A suction fan's impeller is moulded open, in PA6-GF30, and needs its front closed. Datum: impeller axis, blade tips at z = 0, air coming from −z. The impeller is 64 mm across. Its nine blades are 1.1 mm wide and curve through R 14 at 0 degrees, R 22 at 27 and R 31 at 44. Along the middle four fifths of each runs a tenon, 0.9 mm wide, that stands 0.6 mm proud.

The fixed lid in front has two round lips to run between: one ends at R 11.75 and z −0.5, the other begins at R 13.55 and ends at z −1.9. The lid's face is at z −3.5. Air must not slip back round the inlet. Speed is 29,000 rpm, so it has to stay on centre. We build 100,000 a year.

At a rim speed of 97 m/s the plate's own stress, grooves apart, stays below density times speed squared, 1,360 x 97² = 13 MPa. PA6-GF30 carries that, and as the same material as the blades it can be welded to them.

The plate is 1.5 mm thick and 64 mm across. Nine curved grooves take the tenons. For the first 0.3 mm of depth they are 0.9 mm wide, exactly the tenons' width, and centre the cover before welding. Grooves of the tenons' size all the way down won't give a sound weld: a shear weld in nylon needs about 0.2 mm of overlap a side to melt, and they have none. So each groove then narrows to 0.5 mm, by 0.2 mm all round, and goes down to 0.85 mm. The tenon's last 0.3 mm melts into the walls, and the 0.25 mm below it takes the melt. That leaves 0.65 mm of plate under the grooves, where the stress is at most about 13 x 1.5 / 0.65 = 30 MPa, which PA6-GF30 still carries.

Round the 24 mm inlet stands a ring 1.3 mm thick, which reaches down to z −2.9. It runs between the lid's lips with 0.25 mm each side and 0.6 mm under its end, so returning air has to take a narrow, bent path. The inlet's inner edge is chamfered 0.4 mm toward the blades.

It comes from a two-plate mould, gated at the rim. The welded rotor still has to be balanced.

CAD program (CadQuery, mm):

```python
"""Impeller cover. The eye ring runs between the lid's two lips."""

import math

import cadquery as cq

IMPELLER_R = 32
EYE_R = 12
BLADES = 9
PLATE_T = 1.5
WELD_LEAD = 0.3  # depth to which the grooves fit the tenons
WELD_DEPTH = 0.85  # of the whole groove, with room for the melt
EYE_T = 1.3


def section(*points):
    """A half section in (r, z), to be revolved about z."""
    return cq.Workplane("XZ").polyline(points).close()


def blade(width, start=0, end=1):
    """A backward-curved blade for a clockwise impeller, or a part of its length."""
    points = [
        cq.Vector(r * math.cos(math.radians(angle)), r * math.sin(math.radians(angle)), 0)
        for r, angle in ((EYE_R + 2, 0), (22, 27), (IMPELLER_R - 1, 44))
    ]
    arc = cq.Edge.makeThreePointArc(*points)

    def at(t, along, aside):
        tangent = arc.tangentAt(t)
        across = cq.Vector(0, 0, 1).cross(tangent)
        p = arc.positionAt(t) + tangent * along + across * aside
        return (p.x, p.y)

    h = width / 2
    middle = (start + end) / 2
    return (
        cq.Workplane("XY")
        .moveTo(*at(start, 0, -h))
        .threePointArc(at(middle, 0, -h), at(end, 0, -h))
        .threePointArc(at(end, h, 0), at(end, 0, h))
        .threePointArc(at(middle, 0, h), at(start, 0, h))
        .threePointArc(at(start, -h, 0), at(start, 0, -h))
        .close()
    )


def cut_grooves(body):
    """One under each blade: as wide as the tenon at first, to centre the cover, then narrower by 0.2 all round for the shear weld."""
    one = blade(0.9, 0.1, 0.9).extrude(-WELD_LEAD).union(blade(0.5, 0.1, 0.9).extrude(-WELD_DEPTH))
    for i in range(BLADES):
        body = body.cut(one.rotate((0, 0, 0), (0, 0, 1), i * 360 / BLADES))
    return body


cover = section(
    (EYE_R, -2.9),
    (EYE_R + EYE_T, -2.9),
    (EYE_R + EYE_T, -PLATE_T),
    (IMPELLER_R, -PLATE_T),
    (IMPELLER_R, 0),
    (EYE_R + 0.4, 0),
    (EYE_R, -0.4),
).revolve(360, (0, 0, 0), (0, 1, 0))

result = cut_grooves(cover)
```
